- Needed: the right half of a robot's neck, from the turning hub up to the servo that nods the head. Five a year.
- Datum: pan axis on the hub's top face; x right, y forward, z up.
- Hub: M3 threads at x = 9.55, y = ±9.55. The left half belongs to another piece.
- Servo: its right face lies at x = 17. M2 threads at y = 9 and 23, z = 70.3 and 78.3. They must locate it.
- Nodding axis: y = 16, z = 97.3. A 19 mm horn turns there, and the head's side plate sweeps past at x = 22.
- The left half is joined by two 34 mm spacers with M3 threads, at z = 61, y = -1 and 20.
- A neck cover needs M3 threads at z = 32, y = -6 and 12.
- A 6 mm loom is tied behind, near z = 71.
- Load: a 0.6 kg head, and 3.5 N m at stall.

One bend links a foot on the hub with a leg along the servo's face, so I laser-cut and bend it from 3.04 mm 5052. The leg's outer face then lies at x = 20, about 2 mm inside the sweeping head plate.

Strength isn't the limit: 3.5 N m bends the 34 mm wide leg with about 6 MPa, and twists the foot with about 33. The holes set the shape. The leg starts 34 mm wide, leans forward to reach the servo and is 45 mm wide at the top. It ends at z = 84, 3.5 mm below the horn.

The servo's holes are 2.1 mm for M2, so they locate it. The others for through screws are 3.4 mm, and the cover's two are tapped M3 in the sheet. A slot 4 by 12 mm near the rear edge leaves a bridge for the cable tie.

The hub holes come within 2 mm of the bend, so they are drilled after bending.

The part in CadQuery (millimetres):

```python
"""Neck bracket."""

import math
import cadquery as cq

TILT_AHEAD, TILT_Z = 16, 1280
THICK = 3.04
HEAVY = 4.76
BEND_R = 4
CLEAR = {2: 2.4, 3: 3.4, 4: 4.5, 5: 5.5}
CLOSE = {2: 2.1, 3: 3.1, 4: 4.1}  # where screws also locate a servo
SERVO_HALF_H = 17
SERVO_FACE_X, SERVO_FACE_Y = (-19, -27), 7
DECK_TOP = 1181
DECK_Z = DECK_TOP - HEAVY
HOUSING_H = 24
YAW_HUB_Z = HOUSING_H + 6.5
YAW_HUB_CIRCLE = 27
NECK_Z = DECK_Z - HOUSING_H + YAW_HUB_Z

NECK_REACH = TILT_Z - NECK_Z
COLLAR_SCREWS = [(-6, 32), (12, 32)]
NECK_TIE = (-13, 71)
NECK_SPACERS = [(-1, 61), (20, 61)]

# One side of the neck's frame: y points forward, and x to the robot's right.
top = NECK_REACH - 13
bend_x = SERVO_HALF_H - BEND_R
bend_z = THICK + BEND_R
outer_r = BEND_R + THICK
c45 = math.sqrt(0.5)

# The web and its bend up to the leg
web = (
    cq.Workplane("XZ")
    .moveTo(0.5, 0)
    .lineTo(bend_x, 0)
    .threePointArc((bend_x + outer_r * c45, bend_z - outer_r * c45), (bend_x + outer_r, bend_z))
    .lineTo(SERVO_HALF_H, bend_z)
    .threePointArc((bend_x + BEND_R * c45, bend_z - BEND_R * c45), (bend_x, THICK))
    .lineTo(0.5, THICK)
    .close()
    .extrude(17, both=True)
)

leg = (
    cq.Workplane("YZ", origin=(SERVO_HALF_H, 0, 0))
    .polyline([
        (-17, bend_z),
        (17, bend_z),
        (17, 14),
        (TILT_AHEAD + 12, 56),
        (TILT_AHEAD + 12, top),
        (-17, top),
    ])
    .close()
    .extrude(THICK)
    .edges("|X and >Y and >Z").fillet(3)
    .edges("|X and <Y and >Z").fillet(8)
    .edges("|X").edges(cq.selectors.BoxSelector((0, 10, 10), (30, 30, 60))).fillet(8)
)

hub_holes = (
    cq.Workplane("XY")
    .polarArray(YAW_HUB_CIRCLE / 2, 45, 360, 4)
    .circle(CLEAR[3] / 2)
    .extrude(2 * THICK, both=True)
)


def leg_holes(spots, diameter):
    """Holes through the leg, at (y, z)."""
    return cq.Workplane("YZ").pushPoints(spots).circle(diameter / 2).extrude(30)


servo_screws = [
    (TILT_AHEAD + y, NECK_REACH + x)
    for x in SERVO_FACE_X
    for y in (-SERVO_FACE_Y, SERVO_FACE_Y)
]

# for a cable tie
tie_slot = (
    cq.Workplane("YZ")
    .center(NECK_TIE[0] + 2, NECK_TIE[1])
    .slot2D(12, 4, 90)
    .extrude(30)
)

result = (
    web.union(leg)
    .cut(hub_holes)
    .cut(leg_holes(NECK_SPACERS, CLEAR[3]))
    .cut(leg_holes(servo_screws, CLOSE[2]))
    .cut(leg_holes(COLLAR_SCREWS, 3))
    .cut(tie_slot)
)
```
